Parallel pipe threads leak unless something seals the end of the pipe. This piece does that inside a coupling body.

Requirements:
- Seals between the flat end of a G 1-1/2 pipe and a flat shoulder with a 38 mm flow hole.
- Sits in a relief 48.5 mm across and 2.5 mm long, between the shoulder and the last thread.
- Goes in by hand through the thread, which is 44.8 mm across its crests, and stays there when the pipe is unscrewed.
- Leaves the flow hole open.
- Withstands water, light oils and mild cleaning liquids at 17 bar and 80 °C.
- 20,000 a year, one in each coupling.

A flat ring is enough here, because the pipe presses it evenly against the shoulder. That lets me cut it from nitrile sheet on a steel-rule die and do without a mould. Nitrile stands up to the oils and the 80 °C.

The outside diameter is 48.3 mm, 0.1 mm a side less than the relief. The thread crests overlap it by about 1.7 mm a side, so it folds in and then can't fall out. The 39 mm bore starts 0.5 mm a side clear of the flow hole's edge, which leaves room to bulge.

At 2 mm thick it takes up all but 0.5 mm of the relief. The pipe therefore meets it just past the last thread, with the full thread engaged.

CAD program (CadQuery, mm):

```python
"""Thread washer."""

import cadquery as cq

WASHER_ID, WASHER_OD, WASHER_T = 39, 48.3, 2  # seals on the end of the pipe
outside = WASHER_OD
inside = WASHER_ID
length = WASHER_T

result = (
    cq.Workplane("XY")
    .circle(outside / 2)
    .circle(inside / 2)
    .extrude(length)
)
```
